Inside the terminal box of a 230 V vibration motor, this part carries six M4 x 14 brass studs, 3,000 boards a year. Take its centre as origin, x along the motor.

The studs stand at x = -16, 0 and 16, y = ±8. Their hexagon heads are 7 across flats and 2.8 thick, and must not turn while nuts are tightened from the front. Two M4 socket screws at (±8, 0), with heads 7 across and 4 high, hold the board on earthed aluminium bosses of 8 diameter behind it. The screws are earthed too, so keep them well away from the terminals.

A capacitor lies along the edge at y = 16.5. An earthed boss of 5.5 radius stands beside one corner, centred at (28, -19). The box runs warm and shakes at 49 Hz.

The board must insulate, stay stiff when warm and not creep under tight nuts, so it is compression moulded in bakelite. It is 48 x 30 and 9 thick. That stops 1.5 short of the capacitor, and corners of R3 clear the earthed boss by more than 1.

The stud heads drop into hexagon pockets from the back, 7.2 across flats, which keep them from turning. The pockets are 6 deep, so each head lies 3.2 below the back face, away from earthed metal. A web of 3 is left for the studs to clamp.

The two fixing screws sit in round recesses 5 deep in the front, over webs of 4. That sinks their earthed heads below the face on which the terminal nuts sit. All through holes are 4.5. Sides, pockets and recesses have slight draft so that the board leaves the mould.

CAD program (FreeCAD, mm):

```python
"""Terminal board. z = 0 is the face with the nuts; the studs' heads sit in hexagon pockets at the back."""

import math

import FreeCAD as App
import Part
from FreeCAD import Vector

BLEND = 3
BOARD_L = 48
BOARD_W = 30
BOARD_T = 9
STUD_PITCH = 16
STUD_WEB = 3
BOARD_WEB = 4
CLEARANCE = {4: 4.5, 6: 6.6}
NUT_FLATS = {4: 7, 12: 18, 16: 19}
STUDS = [(i * STUD_PITCH, j * STUD_PITCH / 2) for j in (1, -1) for i in (-1, 0, 1)]
BOARD_SCREWS = [(i * STUD_PITCH / 2, 0) for i in (-1, 1)]


def outline(radius, z):
    x = BOARD_L / 2 - BLEND
    y = BOARD_W / 2 - BLEND
    centres = [(x, y), (-x, y), (-x, -y), (x, -y)]
    arcs = [
        Part.makeCircle(radius, Vector(cx, cy, z), Vector(0, 0, 1), 90 * i, 90 * (i + 1))
        for i, (cx, cy) in enumerate(centres)
    ]
    edges = []
    for i, arc in enumerate(arcs):
        following = arcs[(i + 1) % 4]
        edges += [arc, Part.makeLine(arc.Vertexes[-1].Point, following.Vertexes[0].Point)]
    return Part.Wire(edges)


def hexagon(flats, z):
    r = flats / 2 / math.cos(math.radians(30))
    points = [
        Vector(r * math.cos(math.radians(60 * i)), r * math.sin(math.radians(60 * i)), z)
        for i in range(6)
    ]
    return Part.makePolygon(points + [points[0]])


slope = math.tan(math.radians(1))
board = Part.makeLoft([outline(BLEND - BOARD_T * slope, 0), outline(BLEND, BOARD_T)], True, True)

# hexagon pockets, widening by 1 degree from the web to the back
pocket_depth = BOARD_T - STUD_WEB
web_flats = NUT_FLATS[4] + 2 * 0.1
pocket_flats = web_flats + 2 * pocket_depth * slope
pocket = Part.makeLoft([hexagon(web_flats, STUD_WEB), hexagon(pocket_flats, BOARD_T)], True, True)
for x, y in STUDS:
    board = board.cut(pocket.translated(Vector(x, y, 0)))

recess = Part.makeCone(4.1, 4, BOARD_T - BOARD_WEB)
for x, y in BOARD_SCREWS:
    board = board.cut(recess.translated(Vector(x, y, 0)))

for x, y in STUDS + BOARD_SCREWS:
    board = board.cut(Part.makeCylinder(CLEARANCE[4] / 2, BOARD_T, Vector(x, y, 0)))

result = board
Part.show(result)
```
